- Job: the front end of a 110 mm stepper motor. It bolts the motor to the machine and carries the front bearing.
- Datum: mounting face and shaft axis; sizes run rearward.
- Machine: 85 H7 bore; M8 screws at 45 degrees to the sides, on a 126 or a 132 mm circle.
- Bearing: 20 x 47 x 14, its front at 6.5 mm, held both ways. A 47 x 6 lip seal and a 1.75 mm DIN 472 ring go in front of it.
- Stator: front face at 20 mm, bore 68.3 mm, to be concentric with the bearing.
- Four M6 x 120 screws on a 110 mm circle, 30 degrees off the centre lines, heads 10 x 6, sunk. They need 15 mm of thread in a piece that starts at 115 mm.
- End windings: a ring from 73.2 to 95.4 mm across, reaching forward to 8.5 mm. Their end insulator is 98.5 mm across, but its rim and crowns reach forward only to 13.8 mm. A band of 0.25 mm film, 95.8 mm across, stands round the wire from 4.5 to 13.5 mm and insulates it from the bosses of the M6 screws.
- Loads: 390 N across the bearing, 470 N forward, 12 N m.
- Indoors, dust and splashes; 10,000 a year.

The bell has to tie machine, bearing and stator to one axis. I die-cast it in A380 and turn only the faces that locate.

The pilot is 84.98 mm across and 2 mm high. Seal and bearing share a 47.01 mm bore, with a 49.5 mm groove for the ring in front and a 41 mm shoulder behind. The 470 N spreads over about 189 mm2 of groove wall, 2.5 MPa. A 68.27 mm spigot centres the stator with 0.03 mm of play.

Between bearing and winding the casting would be a solid ring over 10 mm thick. Six stepped pockets from the front leave walls of about 3 to 5 mm and ribs 4.2 mm wide at the face.

The flange is 8 mm thick. Its four slots, 9 mm wide, run radially and take both screw circles. The screw heads sit 10.5 mm deep, so a 120 mm screw reaches 15.5 mm past the stack.

The part in CadQuery (millimetres):

```python
"""Front bell."""

import math
import cadquery as cq

FRAME = 110
LOBE = 72  # width of each flat between the corner recesses
LOBE_R, RECESS_R = 4, 7
BELL_L = 20
FLANGE_T, FLANGE_R = 8, 8
PILOT_D, PILOT_H = 84.98, 2
SLOT_W, SLOT_PCD = 9, (126, 132)
POCKET_D = (54.5, 76.5)
LEDGE_D, LEDGE_Z = 68, 1.5
POCKET_END_D, POCKET_Z = (56.5, 62.5), 18  # floor of the pockets
RIBS, RIB_W = 6, 4.2
TIE_PCD, TIE_ANGLE = 110, 30
TIE_HOLE = 6.6
TIE_SINK_D, TIE_SINK = 10.5, 10.5
STOCK = 0.5  # left on faces that are turned
DRAFT, CORE_DRAFT = 1.1, 2.2
LEAD_IN = 0.5
ROOM, ROOM_LOBE = 103, 65  # room for the end windings
TIE_BOSS_D, TIE_BOSS_SHIFT = 11, 0.5  # set outward, to clear the end insulators
FRONT_FLOOR = 4.5
CONE_D = 73.2  # root of the cone that carries the front bearing
SPIGOT_D, SPIGOT_H = 68.27, 2  # centres the bell in the stator's bore
SPIGOT_PAST = 0.5  # it is turned this far past the stack's face
FRONT_BEARING, FRONT_BEARING_Z = (20, 47, 14, 28.6), 6.5  # 6204, which locates the rotor both ways
SEAT_PLAY = 0.01  # H6 seat: the outer ring slides in, and is then held by the snap ring
GROOVE_D = 49.5
GROOVE_W = 1.85
COLLAR_Z, SHOULDER_D = FRONT_BEARING_Z + FRONT_BEARING[2], 41  # the shaft's collar and the bell's shoulder behind it


def polar(radius, angle):
    return cq.Vector(radius * math.cos(math.radians(angle)), radius * math.sin(math.radians(angle)), 0)


def tan(angle):
    return math.tan(math.radians(angle))


TIES = [polar(TIE_PCD / 2, TIE_ANGLE + 90 * k) for k in range(4)]


def lobed(width, lobe, outer_r, inner_r):
    """The body's section: a square with its four corners recessed."""
    a, b = width / 2, lobe / 2
    points = [(a, b), (b, b), (b, a), (-b, a), (-b, b), (-a, b),
              (-a, -b), (-b, -b), (-b, -a), (b, -a), (b, -b), (a, -b), (a, b)]
    corners = cq.selectors.BoxSelector((-b - 0.1, -b - 0.1, -1), (b + 0.1, b + 0.1, 1))
    return (
        cq.Sketch()
        .polygon(points)
        .vertices(corners).fillet(inner_r)
        .reset()
        .vertices(">X or <X or >Y or <Y").fillet(outer_r)
        .reset()
    )


def winding_room():
    """The mouth of a bell, between the bosses of the tie screws."""
    angles = [TIE_ANGLE + 90 * k for k in range(4)]
    bosses = [cq.Location(polar(TIE_PCD / 2 + TIE_BOSS_SHIFT, a), cq.Vector(0, 0, 1), a) for a in angles]
    outline = (
        lobed(ROOM, ROOM_LOBE, 2.5, RECESS_R + 3)
        .push(bosses)
        .circle(TIE_BOSS_D / 2, mode="s")
        .reset()
        .wires()
        .val()
    )
    return cq.Sketch().face(outline.offset2D(-2, "intersection")[0].offset2D(2, "arc")[0])


def half_section(*points, rounded=(), radius=1):
    """A profile of (radius, z) points for a revolve about z; the corners listed in rounded get a radius."""
    profile = cq.Sketch().polygon([*points, points[0]])
    for k in rounded:
        corner = cq.selectors.NearestToPointSelector((*points[k], 0))
        profile = profile.reset().vertices(corner).fillet(radius)
    return cq.Workplane("XZ").placeSketch(profile.reset())


def tapered(sketch, start, end, angle=CORE_DRAFT):
    """A sketch drawn out from z = start to z = end, narrowing by the draft."""
    return cq.Workplane("XY", origin=(0, 0, start)).placeSketch(sketch).extrude(end - start, taper=angle)


def pin(centre, d, start, end, angle=CORE_DRAFT):
    """A round boss or core pin that is d across at z = start, and narrows toward z = end."""
    return cq.Solid.makeCone(d / 2, d / 2 - abs(end - start) * tan(angle), abs(end - start),
                             centre + cq.Vector(0, 0, start), cq.Vector(0, 0, math.copysign(1, end - start)))


def front_pocket():
    """One of the six stepped pockets in the pilot, between two drafted ribs."""
    inner, outer = (d / 2 for d in POCKET_D)
    top = -PILOT_H - 2 * STOCK
    pocket = (
        half_section((inner, top), (outer, top), (outer - 0.25, LEDGE_Z), (LEDGE_D / 2, LEDGE_Z),
                     (POCKET_END_D[1] / 2, POCKET_Z), (POCKET_END_D[0] / 2, POCKET_Z), rounded=(2, 3, 4, 5))
        .revolve(90, (0, 0), (0, 1))
        .rotate((0, 0, 0), (0, 0, 1), -45)
    )
    for side in (-1, 1):
        across = polar(1, side * (180 / RIBS - 90))
        flank = cq.Plane(across * (RIB_W / 2) - cq.Vector(0, 0, PILOT_H),
                         cq.Vector(-across.y, across.x, 0),
                         across - cq.Vector(0, 0, tan(CORE_DRAFT)))
        pocket = pocket.intersect(cq.Workplane(flank).rect(200, 200).extrude(100))
        pocket = (
            pocket.faces("%PLANE")
            .filter(lambda f: abs(f.normalAt().dot(flank.zDir)) > 0.999)
            .edges("not <Z")
            .fillet(0.8)
        )
    return pocket


def front_bell_casting():
    face, back, end = -STOCK, BELL_L + STOCK, BELL_L + SPIGOT_H + STOCK
    top, seat = -PILOT_H - STOCK, FRONT_BEARING[1] / 2
    centre = cq.Vector(0, 0, 0)

    # for the end windings
    room = tapered(winding_room(), back, FRONT_FLOOR).faces("<Z").edges().fillet(1.2)
    room = room.cut(
        half_section((0, FRONT_FLOOR - 1), (CONE_D / 2 + 2, FRONT_FLOOR - 1), (CONE_D / 2 + 2, FRONT_FLOOR), (CONE_D / 2, FRONT_FLOOR),
                     (SPIGOT_D / 2 + STOCK, end), (0, end), rounded=(3,), radius=1.2)
        .revolve(360, (0, 0), (0, 1))
    )
    for tie in TIES:
        room = room.cut(pin(tie, TIE_SINK_D + 3.6, FRONT_FLOOR - 1, TIE_SINK + 1.5))

    flange = cq.Sketch().rect(FRAME, FRAME).vertices().fillet(FLANGE_R).reset()
    bell = (
        tapered(flange, face, FLANGE_T, DRAFT)
        .union(tapered(lobed(FRAME, LOBE, LOBE_R, RECESS_R), face, back, DRAFT))
        .union(pin(centre, PILOT_D + 2 * STOCK + 0.2, face, top))
        .cut(room)
        .union(
            half_section((0, back), (SPIGOT_D / 2 + STOCK + 0.1, back), (SPIGOT_D / 2 + STOCK, end), (0, end))
            .revolve(360, (0, 0), (0, 1))
        )
    )

    pocket = front_pocket()
    for k in range(RIBS):
        bell = bell.cut(pocket.rotate((0, 0, 0), (0, 0, 1), k * 360 / RIBS))

    slot_w = SLOT_W + 2 * FLANGE_T * tan(CORE_DRAFT)
    bell = bell.cut(
        cq.Workplane("XY", origin=(0, 0, FLANGE_T))
        .polarArray(sum(SLOT_PCD) / 4, 45, 360, 4)
        .slot2D((SLOT_PCD[1] - SLOT_PCD[0]) / 2 + slot_w, slot_w)
        .extrude(face - FLANGE_T, taper=CORE_DRAFT)
    )

    # Cored leads for the bore and the tie screws
    bell = bell.cut(pin(centre, 2 * seat - 0.5, top, COLLAR_Z - STOCK))
    bell = bell.cut(pin(centre, SHOULDER_D - 2 * STOCK, COLLAR_Z - STOCK, end))
    for tie in TIES:
        bell = bell.cut(pin(tie, TIE_SINK_D - 0.6, face, TIE_SINK - STOCK))
        bell = bell.cut(pin(tie, TIE_HOLE - 0.6, back, TIE_SINK - STOCK))
    return bell


FRONT_FACE = [(FRAME, 0), (PILOT_D / 2, 0), (PILOT_D / 2, LEAD_IN - PILOT_H), (PILOT_D / 2 - LEAD_IN, -PILOT_H)]
GROOVE_Z = (FRONT_BEARING_Z - GROOVE_W, FRONT_BEARING_Z)

seat, spigot, end = (FRONT_BEARING[1] + SEAT_PLAY) / 2, SPIGOT_D / 2, BELL_L + SPIGOT_H

# Turned: flange, pilot, bore for seal and bearing with the snap ring's groove and the shoulder, spigot and the stack's seat
turned = half_section(
    *FRONT_FACE, (seat + LEAD_IN, -PILOT_H), (seat, LEAD_IN - PILOT_H), (seat, GROOVE_Z[0]), (GROOVE_D / 2, GROOVE_Z[0]),
    (GROOVE_D / 2, GROOVE_Z[1]), (seat, GROOVE_Z[1]), (seat, COLLAR_Z), (SHOULDER_D / 2, COLLAR_Z), (SHOULDER_D / 2, end),
    (spigot - LEAD_IN, end), (spigot, end - LEAD_IN), (spigot, BELL_L - SPIGOT_PAST), (spigot + 5, BELL_L - SPIGOT_PAST),
    (spigot + 5, BELL_L), (FRAME, BELL_L), (FRAME, end + 5), (0, end + 5), (0, -10), (FRAME, -10),
).revolve(360, (0, 0), (0, 1))

result = (
    front_bell_casting()
    .cut(turned)
    .cut(cq.Workplane("XY").pushPoints(TIES).circle(TIE_SINK_D / 2).extrude(TIE_SINK))
    .cut(cq.Workplane("XY").pushPoints(TIES).circle(TIE_HOLE / 2).extrude(BELL_L))
)
```
